Four suction cups hold a pane of up to 420 kg, and this is the member that carries their two cross arms; 120 a year. From its middle: a 160 mm disc is welded to its rear face there. Each arm rides on a sleeve 100 mm long with a 51 mm square inside, and has to be set with its centre at 216, 316, 416 or 516 mm to either side. A hand lever on the sleeve's rear face clamps it and ends in a 5 mm dog point. Each arm takes half the pane, whose middle lies 150 mm in front, through two cups that stand 39 mm outboard of the arm's centre. The whole frame can be turned, so the load may also act along the member. Sleeves must not slide off. It is used in the rain.

With the arms at 516 mm, the cups stand at 555 mm, and half a pane (2.06 kN) bends the bar at the disc's edge with 2.06 × 0.475 = 1.0 kN m. Square tube of 50 × 50 × 4 mm in S355 has about 9,900 mm³, so it sees 99 MPa. A closed section also takes the twist from the pane standing 150 mm in front, and its flats keep the sleeves from turning.

The tube is sawn to 1,190 mm. When the frame is turned upright, friction alone would have to hold the sleeves, so the rear wall has a 5.5 mm hole for the lever's dog point at each of the eight settings; the dog then carries 2,060 / 19.6 = 105 MPa in shear. Threads for M4 stop screws, 22 mm from each end, keep the sleeves on. The bar is zinc-plated after welding.

The part in CadQuery (millimetres):

```python
"""Main bar."""

import cadquery as cq

BAR, BAR_WALL, BAR_L = 50, 4, 1190
CUP_ARM_X = 316
LOCK_HOLE = 5.5
BAR_LOCKS = [CUP_ARM_X + 100 * k for k in range(-1, 3)]
SIDES = (1, -1)  # right, left


def tube(width, height, wall, length):
    """A cold-formed hollow section; its outer corners are 1.5 walls."""
    outer = cq.Workplane("XY").box(length, width, height).edges("|X").fillet(1.5 * wall)
    inner = cq.Workplane("XY").box(length, width - 2 * wall, height - 2 * wall).edges("|X").fillet(wall / 2)
    return outer.cut(inner)


STOP_SCREW_IN = 22


def make_main_bar():
    front = cq.Workplane("XZ", origin=(0, -BAR / 2, 0))
    stop_holes = (
        front.pushPoints([(side * (BAR_L / 2 - STOP_SCREW_IN), 0) for side in SIDES])
        .circle(4 / 2)
        .extrude(-BAR_WALL)
    )
    lock_holes = (
        front.pushPoints([(side * x, 0) for side in SIDES for x in BAR_LOCKS])
        .circle(LOCK_HOLE / 2)
        .extrude(-BAR_WALL)
    )
    return tube(BAR, BAR, BAR_WALL, BAR_L).cut(stop_holes).cut(lock_holes)


result = make_main_bar()
```
